A small flight camera has to look forward from the tip of a drone's rounded nose, sheltered from wind and knocks, and come off again for repair. With y aft from mid-body and z up from the ground, in mm, the nose skin runs through (−674, 246), (−672, 253), (−660, 262), (−640, 267), (−610, 269.5) and (−575, 270), is flat across its width, and steps down aft of y −518. The camera body is 14 × 14 × 7 with a 10 mm lens that stands 2.5 ahead of it; the body's front face is at y −683.5 and its centre at z 265.5; its lead enters the skin at y −630. Air at 100 km/h presses with about 1 N, the sun shines on it, and 40 are made a year.

The load is tiny; the work is in fitting a curved skin and hiding a camera. At 40 a year a mould would not pay, and nylon powder printing forms the curve and the hollows in one piece, without supports.

- A strap 72 mm wide follows the nose back to y −535. The hollows beside the camera run on under it to y −540, so removable tape bears only on its two edges, each 6.6 mm wide, on a middle strip 17 mm wide behind the cable's channel, and on the last 5 mm. That is still about 40 cm², on which 1 N makes 0.25 kPa, so no screw has to go through the skin. Two beads along its edges make it 74 mm wide overall.
- The camera's box is 64 mm wide and ends at y −685. Its front wall is 1.5 mm thick with a 10.4 mm hole for the lens. With the wall alone, the lens would stand 1 mm out of it and take the first knock itself. So a ring round the hole, 1.6 mm thick, stands 2 mm out of the wall, to y −687, and the lens lies 1 mm behind its rim. From the middle of the lens's face, the rim leaves a view of 158°.
- The camera goes in from the open underside before the cover is taped on, and a channel leads its cable back to the hole in the skin.
- Both sides of the box are hollowed to walls of about 1.6 mm. That saves weight at the far end of the nose, and powder falls out through the open underside.

The model, in build123d:

```python
"""Nose cover. A strap with two beads that wraps over the nose, and the camera's box at its end."""

from build123d import *

GLUE = 0.1
DECK = 270
KEEL = 166
NOSE = ((-674, 246), (-672, 253), (-660, 262), (-640, 267), (-610, 269.5), (-575, DECK))
CHIN = (NOSE[0], (-671, 237), (-655, 222), (-620, 200), (-560, 175.5), (-525, 168), (-490, KEEL))
STRAP_W, STRAP_Y, STRAP, BOX_W, BOX_Y, BOX_Z = 74, -535, 3.8, 64, -685, (244, 275)  # nose cover and its camera box
COVER_ROOM, COVER_WALL = ((-683.4, 247), (-540, 247), (-540, 272.3), (-590, 272.3), (-626, 270.9), (-655, 273.4), (-682, 273.4), (-683.4, 272)), 1.6  # on both sides of the camera
CAMERA = 14
CAMERA_Z = 265.5
LENS_RING = 2  # stands so far out of the front wall; the lens lies 1 behind its rim


def fair(points, first, last, depth=0.0, upto=1.0):
    """A fair line through points, or one so deep to the right of it."""
    line = Edge.make_spline([Vector(p) for p in points], [Vector(first).normalized(), Vector(last).normalized()], scale=False)
    if not depth:
        return line
    spots = [upto * (k / 24) ** 1.6 for k in range(25)]
    ways = [line % t for t in spots]
    return Edge.make_spline([line @ t + Vector(w.Y, -w.X) * depth for t, w in zip(spots, ways)], [ways[0], ways[-1]], scale=False)


def nose_body(depth):
    """The nose's section as a face across the middle, grown by -depth."""
    top, chin = fair(NOSE, (0, 1), (1, 0), depth), fair(CHIN, (0, -1), (1, 0), -depth)
    corner = Vector(CHIN[-1][0], DECK - depth)
    return Plane.YZ * Face(Wire([top, Edge.make_line(top @ 1, corner), Edge.make_line(corner, chin @ 1), chin]))


with BuildPart() as cover:
    extrude(nose_body(-STRAP), STRAP_W / 2 - 1, both=True)
    for side in (-1, 1):
        extrude(Pos(side * (STRAP_W / 2 - 1.5), 0, 0) * nose_body(-STRAP - 1.2), 1.5, both=True)
    with Locations((0, STRAP_Y, BOX_Z[0])):
        Box(2 * STRAP_W, 200, 60, align=(Align.CENTER, Align.MAX, Align.MIN), mode=Mode.INTERSECT)
    with BuildSketch(Plane.YZ) as box:
        Polygon((BOX_Y, BOX_Z[0]), (-650, BOX_Z[0]), (-600, DECK), (-655, BOX_Z[1]), (BOX_Y, BOX_Z[1]), align=None)
        fillet(box.vertices().group_by(Axis.X)[0], 3)
    extrude(amount=BOX_W / 2, both=True)
    extrude(nose_body(-GLUE), STRAP_W, both=True, mode=Mode.SUBTRACT)
    with BuildSketch(Plane.YZ):  # room for the camera and its lead
        Polygon((BOX_Y + 1.5, CAMERA_Z - CAMERA / 2 - 0.1), (BOX_Y + 9, CAMERA_Z - CAMERA / 2 - 0.1), (BOX_Y + 9, 250), (-625, 250), (-625, 270.7),
                (-655, CAMERA_Z + CAMERA / 2 + 0.4), (BOX_Y + 1.5, CAMERA_Z + CAMERA / 2 + 0.4), align=None)
    extrude(amount=CAMERA / 2 + 0.1, both=True, mode=Mode.SUBTRACT)
    with BuildSketch(*[Plane.YZ.offset(side * (BOX_W + CAMERA) / 4) for side in (-1, 1)]):
        Polygon(*COVER_ROOM, align=None)
    extrude(amount=(BOX_W - CAMERA) / 4 - COVER_WALL, both=True, mode=Mode.SUBTRACT)
    with Locations(Plane((0, BOX_Y - LENS_RING, CAMERA_Z), z_dir=(0, -1, 0))):
        Cylinder(5.2 + COVER_WALL, LENS_RING + 1, align=(Align.CENTER, Align.CENTER, Align.MAX))  # rooted 1 deep in the wall
        Hole(5.2, LENS_RING + 3)

result = cover.part
```
